- Carries one end of a rodless cylinder's piston in its bore, and holds that end's seals.
- Datum: piston's middle; x outward along the bore.
- The bore is 25 H12, with a flat steel band 11.05 mm above the axis. Inward of x = 52.4 the band curves down toward the piston, at R80.
- The piston has a shoulder at x = 42, then a Ø18.4 spigot to x = 47 with a Ø17.3 groove, 2 mm wide, and a 45° ramp out of it. Its hollow is Ø12.4. A slot 10 mm wide runs from the hollow out through the top of shoulder and spigot.
- A bumper meets this piece at x = 64. A Ø8.1 cushion tube then reaches in to x = 44.5.
- Seals: a U-cup 5 mm wide on a Ø16.5 seat, keyed by a flat; a cushion seal 8 x 12 x 3.4.
- One of the two also holds a ring stack, Ø17 x Ø12 x 6 mm.
- Loads: 386 N thrust toward the shoulder, 138 N sideways.
- Greased, -10 to +80 °C; fitted and removed by hand. 6,000 a year.

It slides, seals and snaps on, which suits moulded acetal. The cushion seal's groove is turned afterward.

The outside is 24.8 ±0.07 mm. Acetal outgrows the aluminium bore by 24.8 × 87e-6 × 60 = 0.13 mm at 80 °C, and the tightest fit leaves just that. It bears from x = 42 to 56: 138 / (14 × 24.8) = 0.4 MPa when pressed down. A flat on top runs 0.15 mm under the band. Beside it the finger slits leave about 10 mm of width, so pressed up in a close bore the ring bears at 138 / (14 × 10) = 1 MPa. The smallest ring in the widest bore has 0.24 mm all round, and its sides touch only after a rise of 0.24 / 0.88 = 0.27 mm. There the flat meets the band first, from x = 52.4 to 56 on the band's 6.5 mm wide underside: 138 / (3.6 × 6.5) = 5.9 MPa. Acetal yields near 65 MPa, but this patch will wear, by up to 0.12 mm, until the sides bear too.

The cup's rim takes thrust on the piston's shoulder. Two sprung fingers, 9.6 mm wide, catch behind the spigot's collar. They open by hand over the ramp, while in service the bore keeps them shut.

A closed hub, Ø11.8, fits the piston's hollow and receives the cushion tube with 2 mm to spare. The room around it ends at x = 53.4, leaving 6.4 mm past the spigot for the 6 mm ring stack.

CAD program (build123d, mm):

```python
"""Support ring."""

from math import radians, sqrt, tan
from build123d import *

STROKE = 500
DEAD_LENGTH = 100  # end face to the carriage's middle at the stop
LENGTH = STROKE + 2 * DEAD_LENGTH
CARRIAGE_X = -223.5
LEAD_IN = 0.3
ROOT_R = 0.5  # small radius on mouldings
MOULD_DRAFT = 1
LEAST_DRAFT = 0.6
CAP_L = 22
BARREL_L = LENGTH - 2 * CAP_L
ROOF_Z = 11.2
BAND_T = 0.15
BAND_R = 80
INNER_ANGLE = 9
INNER_TAIL = 3.5
INNER_Z = ROOF_Z - BAND_T
PLUG_L = 12
BUMPER_T = 2
PISTON_END = DEAD_LENGTH - CAP_L - PLUG_L - BUMPER_T
SHOULDER_X = 42
TUNNEL_TOP = 8.6
SPIGOT_GROOVE_D = 17.3
SPIGOT_GROOVE_W = 2
YOKE_L = 40
SADDLE_PROUD, BAND_GAP = 0.5, 0.03  # the piston's guides hold the band this far off the aluminium
DIP_Z = TUNNEL_TOP - SADDLE_PROUD
RING_D, RING_FLAT_PLAY, RING_ROOM_D, RING_ROOM_TOP, RING_ROOM_X = 24.8, 0.15, 18.7, 8.8, 53.4
CATCH_Y, CATCH_W, CATCH_RAMP, CATCH_PLAY = 8.85, 6.4, 1.2, 0.1
CATCH_X = SHOULDER_X + SPIGOT_GROOVE_W + CATCH_Y - SPIGOT_GROOVE_D / 2 - CATCH_PLAY
FINGER_W, FINGER_SLIT, FINGER_Y = 9.6, 1.2, 10.8
RING_HUB_D, RING_HUB_X, CUSHION_BORE_D, CUSHION_BORE_X = 11.8, 40.9, 8.8, 42.5  # the tube stays 2 off the floor at the stop
SEAL_X, SEAL_GROOVE_W, SEAL_GROOVE_D, SEAL_KEY_Z, RING_NOSE_D, RING_NOSE_CHAMFER = 56, 5.4, 16.5, 7.3, 21.5, 0.6
CUSHION_MOUTH_D, CUSHION_GROOVE_D, CUSHION_GROOVE_X, CUSHION_GROOVE_W = 10, 12, 59.2, 3.6
GUIDE_L, GUIDE_W = 3.5, 9.6


def across(x):
    """The plane across the bore at x; its sketch axes are y and z."""
    return Plane.YZ.offset(x)


def turned(outline):
    """A section of (x, radius) points, to revolve about the x axis; a third number rounds that corner."""
    with BuildSketch() as section:
        Polygon(*[point[:2] for point in outline], align=None)
        for x, y, radius in (point for point in outline if len(point) > 2):
            fillet(section.vertices().sort_by_distance((x, y, 0))[0], radius)
    return section.sketch


def band_tangent(angle):
    return BAND_R * tan(radians(angle / 2))


def band_path(half_length, seat, lifted, angle):
    """Corners (x, z) of a band's middle line. The band is flat strip, which the piston's guides bend as it passes."""
    start = YOKE_L / 2 + band_tangent(angle)
    end = start + abs(lifted - seat) / tan(radians(angle))
    corners = [(-half_length, seat), (CARRIAGE_X - end, seat), (CARRIAGE_X - start, lifted),
               (CARRIAGE_X + start, lifted), (CARRIAGE_X + end, seat), (half_length, seat)]
    return [(x, z + BAND_T / 2) for x, z in corners]


INNER_PATH = band_path(BARREL_L / 2 + INNER_TAIL, INNER_Z, DIP_Z - BAND_GAP - BAND_T, INNER_ANGLE)
INNER_LANDS = INNER_PATH[-2][0] + band_tangent(INNER_ANGLE) - CARRIAGE_X  # from the piston's middle to where the band is back on the roof


def ring_moulding():
    """The support ring as it leaves the mould: a cup with two sprung fingers for the piston's spigot, and a closed hub for the cushion tube.
    The fingers open by hand; inside the barrel the bore keeps them shut."""
    slope, flat = tan(radians(MOULD_DRAFT)), INNER_Z - RING_FLAT_PLAY
    ring_r, room_r, room_l = RING_D / 2, RING_ROOM_D / 2, RING_ROOM_X - SHOULDER_X
    groove_end = SEAL_X + SEAL_GROOVE_W
    section = turned([(RING_HUB_X, 0), (RING_HUB_X, RING_HUB_D / 2 - (RING_ROOM_X - RING_HUB_X) * slope), (RING_ROOM_X, RING_HUB_D / 2),
                      (RING_ROOM_X, room_r - room_l * slope), (SHOULDER_X, room_r), (SHOULDER_X, ring_r - LEAD_IN), (SHOULDER_X + LEAD_IN, ring_r),
                      (SEAL_X, ring_r), (SEAL_X, SEAL_GROOVE_D / 2, LEAD_IN), (groove_end, SEAL_GROOVE_D / 2, LEAD_IN), (groove_end, RING_NOSE_D / 2),
                      (PISTON_END - RING_NOSE_CHAMFER, RING_NOSE_D / 2), (PISTON_END, RING_NOSE_D / 2 - RING_NOSE_CHAMFER),
                      (PISTON_END, CUSHION_MOUTH_D / 2 + LEAD_IN), (PISTON_END - LEAD_IN, CUSHION_MOUTH_D / 2),
                      (CUSHION_GROOVE_X, CUSHION_MOUTH_D / 2 - (PISTON_END - CUSHION_GROOVE_X) * slope), (CUSHION_GROOVE_X, CUSHION_BORE_D / 2),
                      (CUSHION_BORE_X, CUSHION_BORE_D / 2 - (CUSHION_GROOVE_X - CUSHION_BORE_X) * slope, ROOT_R), (CUSHION_BORE_X, 0)])
    guide_x, slit_z = SHOULDER_X - GUIDE_L, (FINGER_W + FINGER_SLIT) / 2
    with BuildPart() as ring:
        revolve(section.faces(), Axis.X)
        with BuildSketch():  # a flat on each side of the cup, with a ramp at its mouth
            Polygon((SHOULDER_X, room_r + 1), (SHOULDER_X, room_r), (SHOULDER_X + CATCH_RAMP, CATCH_Y),
                    (RING_ROOM_X, CATCH_Y - (room_l - CATCH_RAMP) * slope), (RING_ROOM_X, room_r + 1), align=None)
            mirror(about=Plane.XZ)
        extrude(amount=CATCH_W / 2, both=True)
        for side in (1, -1):
            for y, start, zs, width in ((CATCH_Y - LEAD_IN, CATCH_X, [0], CATCH_W + LEAD_IN),  # the spigot's collar catches in this window
                                        (FINGER_Y, CATCH_X, [0], FINGER_W + FINGER_SLIT),  # it thins the finger's legs
                                        (RING_HUB_D / 2, guide_x, [-slit_z, slit_z], FINGER_SLIT)):
                with BuildSketch(Plane((start, side * y, 0), (1, 0, 0), (0, side, 0))):
                    with Locations(*[(0, z) for z in zs]):
                        Rectangle(RING_ROOM_X - LEAD_IN - start, width, align=(Align.MIN, Align.CENTER))
                extrude(amount=ring_r, taper=-LEAST_DRAFT, mode=Mode.SUBTRACT)
        with BuildSketch(Plane.XZ):  # the band guide, keyed in the piston's slot
            Polygon((guide_x, RING_ROOM_TOP), (RING_ROOM_X, RING_ROOM_TOP - (RING_ROOM_X - guide_x) * tan(radians(LEAST_DRAFT))),
                    (RING_ROOM_X, flat), (guide_x, flat), align=None)
        extrude(amount=GUIDE_W / 2, both=True)
        with BuildSketch(Plane.YZ.offset(SEAL_X)):  # a flat in the groove keys the seal
            with Locations((0, SEAL_KEY_Z)):
                Polygon((0, 0), (ring_r, -ring_r * slope), (ring_r, ring_r), (-ring_r, ring_r), (-ring_r, -ring_r * slope), align=None)
        extrude(amount=SEAL_GROOVE_W, mode=Mode.SUBTRACT)
        with BuildSketch(Plane.XZ):  # the flat falls away with the band's own curve
            low = (guide_x, flat - BAND_R + sqrt(BAND_R**2 - (INNER_LANDS - guide_x)**2))
            with BuildLine():
                RadiusArc(low, (INNER_LANDS, flat), BAND_R)
                Polyline((INNER_LANDS, flat), (PISTON_END, flat), (PISTON_END, RING_D), (guide_x, RING_D), low)
            make_face()
        extrude(amount=RING_D, both=True, mode=Mode.SUBTRACT)
    return ring.part


moulding = ring_moulding()
with BuildPart() as ring:
    add(moulding)
    with BuildSketch(across(CUSHION_GROOVE_X)):
        Circle(CUSHION_GROOVE_D / 2)
    extrude(amount=CUSHION_GROOVE_W, mode=Mode.SUBTRACT)

result = ring.part
```
